In an ionizing grid, needles at 4 kV AC need earthed metal beside them for the discharge to work against. Six identical conductors do this, two to each row of needles, so 9,000 a year.

The part spans a sheet frame whose inner faces are 433.18 mm apart, and is held at both ends through 4.5 mm holes in those faces. Taking its own axis as datum, the needles' line runs parallel to it, 20 mm to the side, with the tips 13 mm lower. Bare needle must stay at least 10 mm from earthed metal. A stainless cross rod, 8 mm thick, passes underneath at right angles, 186 mm from the middle, with its axis 8 mm below. It brings the earth connection and has to join the part permanently.

Inlet air at 0 to 40 °C carries ions and dust past it. Someone cleaning the needles may lean on it with 50 N.

A plain round bar is enough here. It has no edges along its length where a discharge could start, so that happens at the needles' points. I saw it from 8 mm bright drawn 304, which needs no coating; a coating would insulate the surface that has to take the current. It also welds directly to the stainless cross rod.

At 8 mm the bar just touches the cross rod, whose axis is 8 mm lower. Its surface is about 17 mm from the nearest bare needle.

It is cut to 433.18 mm to fit between the frame's faces, and each end is tapped M4, 10 mm deep. That leaves 2 mm of wall round the thread.

With 50 N at mid-span the bar sees 50 x 433 / 4 / 50.3 = 108 MPa, against 400 MPa proof for drawn bar. It bends about 2.2 mm, so the needles keep well over their 10 mm.

The model, in build123d:

```python
"""Earth rod."""

from build123d import *

THIN = 0.91
FRAME = 435
ROD_D = 8
TAP_DEPTH = 10
SPAN = FRAME - 2 * THIN
LEFT = (-1, 0, 0)
RIGHT = (1, 0, 0)


def facing(normal, *point):
    return Plane(point, z_dir=normal).location


length = SPAN
tapped = (LEFT, RIGHT)

with BuildPart() as bar:
    Cylinder(ROD_D / 2, length, rotation=(0, 90, 0))
    with Locations(*[facing(end, end[0] * length / 2, 0, 0) for end in tapped]):
        Hole(2, TAP_DEPTH)
        Hole(1.65, TAP_DEPTH + 2)

result = bar.part
```
